This part locks a plug-in fan tray in its bay; 100,000 are needed a year.

- Datum: x from the tray's centre plane, y rearward from its face, z from the fan's axis.
- It sits on a flat spring whose outer face is at x = 20.4. Behind that face lie 0.3 mm of spring and 0.5 mm of grip, with two 1.6 mm holes through both at y = 4.7, z = -4.4 and -1.6.
- The bay's wall is at x = 21.05, ±0.15. Its window is 7 mm high, centred at z = -3, and runs from y = 3.5 to 8.5.
- Going in, the tray moves rearward and the wall's edge must push this part inward by itself.
- To release, the spring carries it inward by about 1.9 mm; it must then be clear of the wall.
- Latched, it may have to hold a 50 N pull alone.

The shape follows from the two directions of travel. Toward the front the catch has a square face at y = 3.5, which bears on the window's edge. Toward the rear it slopes from 1.8 mm high down to 0.4 mm, at about 27°. The toe is then at x = 20.8, inside the wall even with the tray hard over, so the edge always meets the ramp.

At 1.8 mm high it overlaps the wall by 1.15 mm, or 1 mm with the play against it, and a 1.9 mm stroke still frees it. It is 6.2 mm high along z, half round, and leaves 0.4 mm above and below in the window.

Two 1.5 mm pegs on its seat pass through spring and grip and are riveted over. Two keep it from turning, and 50 N shears them at only 50 / 3.5 = 14 MPa.

A small solid with a ramp and pegs is slow to machine 100,000 times, so it is metal injection moulded in 316 stainless, parted at its seat. Pegs moulded with their 2.3 mm heads would neither leave the mould nor pass the 1.6 mm holes. So they are moulded straight, 1.5 mm thick and 2 mm long, and headed when the catch is fitted: 0.8 mm for spring and grip, and 0.5 × (2.3 / 1.5)² = 1.2 mm to form the head.

The part in CadQuery (millimetres):

```python
"""Catch, as moulded, before its pegs are riveted. It stands on x = 0: half round and square to the front, sloping to the rear as a lead-in. Its origin lies at the tray's x = 20.4, y = 3.5, z = -3."""

import cadquery as cq

LEAF_T = 0.3
CATCH_Y, CATCH_Z, CATCH_L, CATCH_W, CATCH_H, CATCH_LAND = 3.5, -3, 6.2, 3.1, 1.8, 0.4
PEG_D, PEG_Y, PEG_PITCH, PEG_HEAD = 1.5, 4.7, 2.8, (2.3, 0.5)  # the catch's two pegs rivet the grip to the leaf
PEG_Z = [CATCH_Z - PEG_PITCH / 2, CATCH_Z + PEG_PITCH / 2]
GRIP_T = 0.5

catch = (
    cq.Workplane("XZ")
    .moveTo(CATCH_LAND, -CATCH_L / 2)
    .threePointArc((CATCH_H, 0), (CATCH_LAND, CATCH_L / 2))
    .lineTo(0, CATCH_L / 2)
    .lineTo(0, -CATCH_L / 2)
    .close()
    .extrude(-CATCH_W)
)

# the lead-in slopes from the land at the rear up to the crown
run, rise = CATCH_W - CATCH_LAND, CATCH_H - CATCH_LAND
lead_in = (
    cq.Workplane("XY")
    .polyline([
        (CATCH_LAND - rise, CATCH_W + run),
        (CATCH_LAND + 2 * rise, CATCH_W - 2 * run),
        (CATCH_LAND + 2 * rise, CATCH_W + run),
    ])
    .close()
    .extrude(CATCH_L, both=True)
)

# the pegs, straight, with the metal for their riveted heads beyond spring and grip
peg_points = [(PEG_Y - CATCH_Y, z - CATCH_Z) for z in PEG_Z]
grip = LEAF_T + GRIP_T
head_d, head_h = PEG_HEAD
peg_l = grip + head_h * (head_d / PEG_D) ** 2
pegs = cq.Workplane("YZ").pushPoints(peg_points).circle(PEG_D / 2).extrude(-peg_l)

result = catch.cut(lead_in).union(pegs)
```
